Where a robot's wire loom leaves a twisting joint, it has to be tied down so that the twist stays in the joint. There are three such places in each arm, or 1,800 pieces a year.

Each place offers a small flat boss with two M3 threads, 8 mm apart; the line through them is your datum. The boss reaches 5.4 to 6.5 mm from that line, and beyond it there is free space, at least 3 mm deep below the boss's face. The loom runs at right angles to that line, straight away from the boss, and has to be tied 24 mm out. It is 13 to 16 mm thick and lies on a stick-on rubber pad, 14 mm along the loom and 11 mm across. A cable tie goes round everything and must not slide along.

Design for a 50 N pull off the surface. Indoors, some grease.

The tie point hangs in free space, so the piece is a short cantilever. It is a flat strip, 36 x 16 mm, with two 3.4 mm holes near one end and the tie point 24 mm from them.

At the tie point a half-round notch of 2.5 mm radius is cut into each edge. The tie lies in the notches and cannot slide. The neck between them is 11 mm, exactly the width of the pad.

The strip is 3 mm thick. The 50 N pull lifts it off the boss's edge, so it bends most at the screws, 24 mm from the tie. The two holes leave 9.2 mm of its width there, with a section modulus of 9.2 x 3² / 6 = 13.8 mm³, and the stress is 50 x 24 / 13.8 = 87 MPa. S235 yields at 235 MPa, so the strip stays straight when someone tugs at the loom.

Outline, holes and notches all come from one laser cut in S235, with no bend and no thread. Corners are rounded to 2 mm so that they do not chafe the wires, and the strip is zinc plated.

The part in OpenSCAD (millimetres):

```openscad
// Cable bridge.

$fn = 96;

CLEARANCE_3 = 3.4;
STRIP = 3;
STRIP_WIDTH = 16;
STRIP_HOLES = 8;
BRIDGE_TIE = 24;

module oblong(x, y, width, height, radius) {
    translate([x, y])
        offset(r = radius)
            square([width - 2 * radius, height - 2 * radius], center = true);
}

module strip_holes(x = 0, y = 0) {
    for (side = [-1, 1])
        translate([x, y + side * STRIP_HOLES / 2])
            circle(d = CLEARANCE_3);
}

module tie_notches(along) {
    for (side = [-1, 1])
        translate([along, side * STRIP_WIDTH / 2])
            circle(d = 5);
}

module bridge() {
    linear_extrude(STRIP)
        difference() {
            oblong(BRIDGE_TIE / 2, 0, BRIDGE_TIE + 12, STRIP_WIDTH, 2);
            tie_notches(BRIDGE_TIE);
            strip_holes();
        }
}

bridge();
```
